Every joint drive of a walking exoskeleton has a rotor that turns a strain wave gear at 2,900 rpm, with up to 4.3 N m. This part joins all that spins. Sixty a year.

Distances run rearward from the wave generator's rear face, in mm:
- wave generator, bore 20, 11.5 or 14 long by the drive's size, ahead of 0
- lip seal for a 24 shaft, 1.2 to 5.2
- front ball bearing 25 x 37 x 7, from 7.5, which floats axially
- motor rotor, bore 42, 6.5 to 23.5, bonded
- rear ball bearing, same size, 26 to 33, clamped by a spacer that ends at 38
- brake hub, bore 24, 38 to 46
- encoder ring, bore 22, 46.6 to 48.6
- inside the rear end, a sealed ball bearing of 18 outside, 4 wide, flush at 48.6, bonded
- a 14 mm tube runs through the middle, turning separately

The gear side is greased, the motor side dry.

Nine things share this axis, so they all sit on one turned and ground piece. 42CrMo4 lets the seal's land be hardened and the seats ground.

The diameters step down from the rotor towards both ends: 25, 24 and 20 to the front, 25, 24 and 22 to the rear. Each part slides freely until it reaches its own seat. Wave generator and brake hub are pressed on with 0.04 mm.

The rotor is bonded over only 8 of its 17 mm, against a 45 mm lip. The rest overhangs the front bearing, which shortens the drive. Collars of 28.5 mm touch the bearings' inner rings only.

A 15 mm bore clears the tube and widens at the rear for its bearing. At the front that leaves a wall of 2.5 mm, where 4.3 N m gives a shear of 4 MPa, so seats and run-out set the sizes and strength doesn't.

The model, in build123d:

```python
"""Rotor shaft. Hollow; seats for wave generator, seal, bearings, rotor, brake hub, encoder ring and the encoder tube's bearing

z runs rearward; the wave generator's rear face, from which the brief measures, lies at z = 16.
"""

from build123d import *

LEAD_IN = 0.5                                   # chamfer at the front end and at the seal's land
GLUE_PLAY = 0.06
PRESS = 0.02
TIGHT_PRESS = 0.04
GEAR_REAR = 17
WAVE_FRONT = 5
BEARING_D = 25
BEARING_W = 7
SHAFT_COLLAR = 28.5                                                # bears on the inner rings only
TUBE_BEARING = (12, 18, 4)
SHAFT_SEAL = (24, 32, 4)
FRONT_BEARING = 23.5
REAR_BEARING = 42
ROTOR_Z = 22.5
ROTOR_L = 17
ROTOR_BORE = 42
SHIELD_Z = 44
SHIELD_T = 6
BRAKE_Z = SHIELD_Z + SHIELD_T
BRAKE_BORE = 24
BRAKE_HUB_Z = 4
STANDOFF_L = 16
BOARD_Z = BRAKE_Z + STANDOFF_L
RING_BORE = 22
RING_T = 2
CHIP_T = 0.9
RING_GAP = 0.5
WAVE_BORE, SHAFT_BORE, SHAFT_END = 20, 15, BOARD_Z - CHIP_T - RING_GAP
ROTOR_RING_Z = SHAFT_END - RING_T


def section(*corners):
    """Half section of a round piece from (diameter, z) or, with a chamfer, (diameter, z, chamfer)."""
    points = [Vector(c[0] / 2, 0, c[1]) for c in corners]
    rim = []
    for k, (point, corner) in enumerate(zip(points, corners)):
        near = (points[k - 1], points[(k + 1) % len(points)])
        rim += [point + (n - point).normalized() * corner[2] for n in near] if len(corner) > 2 else [point]
    return Face(Wire.make_polygon(rim))


SHAFT_SEATS = (WAVE_BORE + TIGHT_PRESS, SHAFT_SEAL[0], BEARING_D + 0.01, BRAKE_BORE + TIGHT_PRESS, RING_BORE + PRESS)      # ground


def rotor_shaft_section():
    (wave, land, journal, hub, ring), rotor, inner = SHAFT_SEATS, ROTOR_BORE - GLUE_PLAY, TUBE_BEARING[1] + GLUE_PLAY
    collar, rotor_end, rear, floor = FRONT_BEARING + BEARING_W, ROTOR_Z + ROTOR_L, BRAKE_Z + BRAKE_HUB_Z - 2, SHAFT_END - TUBE_BEARING[2]
    return [(SHAFT_BORE, WAVE_FRONT), (wave, WAVE_FRONT, LEAD_IN), (wave, GEAR_REAR - 1), (land, GEAR_REAR - 1, LEAD_IN), (land, FRONT_BEARING - 1),
            (journal, FRONT_BEARING), (journal, collar), (SHAFT_COLLAR, collar), (SHAFT_COLLAR, collar + 1), (rotor, collar + 1, 0.3), (rotor, rotor_end),
            (ROTOR_BORE + 3, rotor_end), (ROTOR_BORE + 3, rotor_end + 1), (SHAFT_COLLAR, rotor_end + 1), (SHAFT_COLLAR, REAR_BEARING), (journal, REAR_BEARING),
            (journal, rear), (hub, rear + 1), (hub, ROTOR_RING_Z, 0.3), (ring, ROTOR_RING_Z), (ring, SHAFT_END, 0.3), (inner, SHAFT_END, 0.3), (inner, floor), (SHAFT_BORE, floor)]


with BuildPart() as shaft:
    revolve(section(*rotor_shaft_section()), Axis.Z)

result = shaft.part
```
